An aluminium piston of 62.6 mm runs in an anodised 63 mm bore and must never touch it. This part keeps them apart.

It sits in a groove of the piston, 60 mm in diameter and 3.3 mm wide. In that groove's floor lies a narrower one, 2.2 mm wide, with a flexible magnet ring of 59.6 mm that must not work its way out.

- Side load: up to 430 N.
- Motion: 15 mm strokes at up to 500 mm/s, greased once for life.
- Temperature: -20 to +80 °C, without jamming in the bore.
- It has to go on over the piston's rim.
- Quantity: 5,000 a year.

Acetal slides well on an anodised bore and is stiff enough to hold a fit. The band is turned and bored from tube in one chucking, which keeps the wall even, then parted off and slit.

Its wall is 1.45 mm, making 62.9 mm outside: 0.1 mm of play in the bore. When the band touches on one side, the piston's rim is still 0.15 mm away. At 3.1 mm wide it has 0.2 mm of side play in its groove and bridges the magnet's groove, so the magnet stays in. The worst load on the bore is 430 / (62.9 × 3.1) = 2.2 MPa. On the piston the band rests only on the ledges beside the magnet's groove, 3.1 - 2.2 = 0.9 mm in all, so there it is 430 / (60 × 0.9) = 8.0 MPa. That is still far below acetal's yield, some 30 MPa at 80 °C.

The 2 mm slit lets the band spring over the rim. It also takes up heat: from 20 to 80 °C acetal grows about 1 mm more round the circumference than the aluminium does, so the gap stays open and the band does not grip the bore.

The model, in CadQuery:

```python
"""Guide band. Split bearing ring of the piston, turned so that its wall holds the running fit."""

import cadquery as cq

STROKE = 15
COVER_T = 15
BARREL_L = 34
BODY_L = 2 * COVER_T + BARREL_L
SPIGOT_L = 3.7  # how far each end cover reaches into the barrel
SPIGOT_END = COVER_T + SPIGOT_L
CUSHION_SEAT_DEPTH = 2
CUSHION_T = 3  # the ring in each end cover that stops the piston
CUSHION_SEAT = SPIGOT_END - CUSHION_SEAT_DEPTH
PISTON_REST = CUSHION_SEAT + CUSHION_T  # from either end of the body
PISTON_T = BODY_L - 2 * PISTON_REST - STROKE
PISTON_LAND = 1
SEAL_GROOVE_W = 3.3
BAND_GROOVE_D = 60
BAND_GROOVE_W = PISTON_T - 3 * PISTON_LAND - SEAL_GROOVE_W
BAND_T = 1.45
BAND_W = BAND_GROOVE_W - 0.2
BAND_GAP = 2
inner_d = BAND_GROOVE_D
outer_d = BAND_GROOVE_D + 2 * BAND_T
width = BAND_W
gap = BAND_GAP

ring = (
    cq.Workplane("XY")
    .workplane(offset=-width / 2)
    .circle(outer_d / 2)
    .circle(inner_d / 2)
    .extrude(width)
    .cut(cq.Workplane("XY").box(outer_d, gap, width, centered=(False, True, True)))
)

result = ring
```
